Two arms under the front of a drilling rig's carriage hold a cross plate. A 25 mm saddle, bolted to the front of this 25 mm plate, carries the tail of a new casing. Take the underside of the carriage deck and its front edge as datum. The cross plate's rear face is 305 mm ahead of the edge, and the plate reaches from 109 to 224 mm below the deck. Casing passes 92 mm below the deck at the lowest, so ahead of the deck nothing may rise above that. Each arm carries 10 kN, 342 mm ahead of the edge. Racks on both sides leave 480 mm between them for the pair. 16 arms a year.

The arm has to drop below the casing's path and then reach forward, so its shape is a flat crank standing on edge. One piece of 25 mm S355 plate, cut to outline, needs no joint at the bend.

Ahead of the deck the top edge lies 109 below it, 17 under the lowest casing, as far as the radius of the inner corner. The arm is 115 deep there, the same as the cross plate that is welded to its end. The inner corner is the weakest section: 10,000 x 352 / (25 x 115² / 6) = 64 MPa. A radius of 30 eases it, and leaves the top edge 101 below the deck at the deck's front edge, 9 under the lowest casing. A radius of 50 would lift the edge to 89 there, 3 into the casing's path.

The root runs along the deck from 10 to 490 behind the edge, which gives a long weld. Below it the arm tapers to 40 at the rear, where the bending has faded.

The part in CadQuery (millimetres):

```python
"""Rest arm. Reaches forward from under the deck, below the largest casing.

Drawn lying flat: x runs rearward from the deck's front edge, and y upward from its underside.
"""

import cadquery as cq

AXIS_Z = 1690  # the drill axis runs along x; the rig drills toward -x
FRAME_Z = 805
LOWER_H = 250
UPPER_H = 180
RAIL_T = 25
RAIL_Z = FRAME_Z + LOWER_H + UPPER_H + RAIL_T
SADDLE_T = 25
BEARER_DROP = 525
REST_X, REST_H = 1165, 115  # the saddle's front face along the rig, and the depth of the cross plate
PAD = (400, 100, 14)
DECK_X = 1520
DECK_Z = RAIL_Z + PAD[2]
CASE_X = 1740
CASE_T = 160
BACK_T = 60
BACK_X = CASE_X + CASE_T
MOTOR_X = BACK_X + BACK_T
SEAT_T = 50

tip, end, top = REST_X + 2 * SADDLE_T - DECK_X, MOTOR_X + SEAT_T - DECK_X, AXIS_Z - BEARER_DROP - DECK_Z

result = (
    cq.Workplane("XY")
    .polyline([(tip, top), (tip, top - REST_H), (100, top - REST_H), (end, -40), (end, 0), (10, 0), (10, top)])
    .close()
    .extrude(SADDLE_T)
    .edges(cq.selectors.NearestToPointSelector((100, top - REST_H, SADDLE_T / 2)))
    .fillet(100)
    .edges(cq.selectors.NearestToPointSelector((10, top, SADDLE_T / 2)))
    .fillet(30)  # a radius of 50 would rise into the casing's path
)
```
